Guard for a flight controller board, against loose leads and knocks when its tray is lifted out of the drone. z = 0 is the board's top face, x and y from its centre; mm.
- Board 74 × 52 × 1.6, with fixing holes at (±33, ±22) for M3 screws that also hold the cover.
- Leads up to 4 thick enter 2 above the board on all four sides: within 12 of the middle on the short sides, within 14 on the long sides.
- Status lamp at (−3.5, 18.3) must be seen, and buzzer at (17, 18.5) heard, from above.
- The plate under the board lies at z = −7.6.
- It rides on soft mounts with the board and the plate under it, 80 g together. The plate is of steel to give the mounts that weight, so the cover needn't be light for their sake.
- 150 a year.

PA12 printed from powder makes a light box with openings on every side and no tool, which suits 150 a year.

The cover stands on four 6.5 mm bosses over the board's corner holes, so the fixing screws clamp it straight down and nothing presses on the components. The roof is at 9 mm. Walls and roof are 1.5 mm thick.

Each side has an opening 6 mm high from the board up, 37 mm wide on the short sides and 52 mm on the long ones. Plugs go in and out with the cover on.

The walls reach 1.6 mm below the board and clear its edge by 0.5 mm, so they shield the edge all round and still stay 4.4 mm above the plate.

A 3.4 mm hole shows the lamp and a 6 mm hole lets the buzzer out.

The part in CadQuery (millimetres):

```python
"""Controller cover. It stands on the board's corners; the plugs come in through its four sides."""

import cadquery as cq

UP = (True, True, False)
M3_CLEAR = 3.4
BOARD_T = 1.6
FC_BOARD = (74, 52)
FC_HOLES = [(i * 33, j * 22) for i in (1, -1) for j in (1, -1)]
FC_BUZZER, FC_LAMP = (17, 18.5), (-3.5, 18.3)
FC_COVER_H = 9


length, width = FC_BOARD
cavity = (
    cq.Workplane("XY", origin=(0, 0, -2 * BOARD_T))
    .rect(length + 1, width + 1)
    .extrude(2 * BOARD_T + FC_COVER_H - 1.5)
    .edges("|Z")
    .fillet(3.5)
)
posts = cq.Workplane("XY").pushPoints(FC_HOLES).circle(6.5 / 2).extrude(FC_COVER_H - 1)
holes = cq.Workplane("XY").pushPoints(FC_HOLES + [FC_LAMP]).circle(M3_CLEAR / 2).extrude(FC_COVER_H)
buzzer = cq.Workplane("XY").pushPoints([FC_BUZZER]).circle(6 / 2).extrude(FC_COVER_H)

cover = (
    cq.Workplane("XY", origin=(0, 0, -2 * BOARD_T))
    .rect(length + 4, width + 4)
    .extrude(2 * BOARD_T + FC_COVER_H)
    .edges("|Z")
    .fillet(5)
    .faces(">Z")
    .edges()
    .chamfer(1)
    .cut(cavity)
    .cut(cq.Workplane("XY").box(2 * length, width - 15, FC_COVER_H - 3, centered=UP))
    .cut(cq.Workplane("XY").box(length - 22, 2 * width, FC_COVER_H - 3, centered=UP))
    .union(posts)
    .cut(holes)
    .cut(buzzer)
)

result = cover
```
